This post centres and clamps a block of tubes on a shaking head, where users wipe with ethanol. Measured from the head's seating face, the block is 33 mm high and the cover's top lies at 57.6 mm; both have 12 mm bores and are lifted off over the post many times a day. An M8 hand nut and jam nut, together 24 mm high, press the cover down with up to 2,300 N, and shaking adds up to 650 N, reversing 2,100 times a minute. Below, the seating face has a 16.5 mm recess, 3 mm deep, then 7 mm of plate with an 8.2 mm hole, and under it a slider with an M8 thread 20 mm deep. The lid's inside allows nothing above 87 mm. Each machine has one, and we build 300 a year.

It is a round part with threads that see ethanol and daily use, so I turn it from 303 stainless, which cuts well and needs no plating that would wear off the thread.

The lower M8 stud is 23 mm long: 7 mm through the plate and 16 mm into the slider, two diameters. A 16 mm collar, 2.8 mm thick, sits in the recess just below the seating face, so the block still lies flat. The weakest section is the 6.4 mm relief under the collar, 32 mm². Even with both forces added, 2,950 / 32 gives 92 MPa, not counting the tension from screwing the post in.

The plain part is 11.8 mm across, which leaves 0.2 mm in the bores for easy lifting. It ends in a short cone at 55 mm above the seat, below the nut's place at 57.6 mm. The M8 thread runs up to 83 mm and holds both nuts. Two flats, 10 mm apart, take a spanner.

The part in build123d (millimetres):

```python
"""Post. z = 0 is the collar's underside, on the floor of the recess, 3 mm below the head's seating face."""

from build123d import *

POST_SEAT = 3
POST_D, POST_STUD, POST_PLAIN, POST_L, POST_FLATS = 11.8, 23, 58, 86, (10, 46)
POST_LINE = [(3.2, -POST_STUD), (4, 0.8 - POST_STUD), (4, -3), (3.2, -3), (3.2, 0), (8, 0), (8, POST_SEAT - 0.2), (POST_D / 2, POST_SEAT - 0.2),
             (POST_D / 2, POST_PLAIN - 2), (4, POST_PLAIN), (4, POST_L - 0.8), (3.2, POST_L)]
SUB, LOW = Mode.SUBTRACT, (Align.CENTER, Align.CENTER, Align.MIN)


def rounded(*corners):
    """A polygon from corners (x, y) or (x, y, radius)."""
    with BuildSketch() as s:
        Polygon(*[c[:2] for c in corners], align=None)
        for x, y, r in sorted((c for c in corners if c[2:]), key=lambda c: c[2]):
            fillet(s.vertices().sort_by_distance((x, y))[0], r)
    return s.sketch


def turned(*corners):
    """A round piece about z, from the corners (radius, z) of its half section."""
    with BuildPart() as p:
        with BuildSketch(Plane.XZ):
            add(rounded(*corners))
        revolve(axis=Axis.Z)
    return p.part


with BuildPart() as p:
    add(turned((0, -POST_STUD), *POST_LINE, (0, POST_L)))
    with Locations([(0, s * (POST_FLATS[0] / 2 + 2), POST_FLATS[1]) for s in (-1, 1)]):
        Box(POST_D, 4, POST_L, align=LOW, mode=SUB)  # for a spanner

result = p.part
```
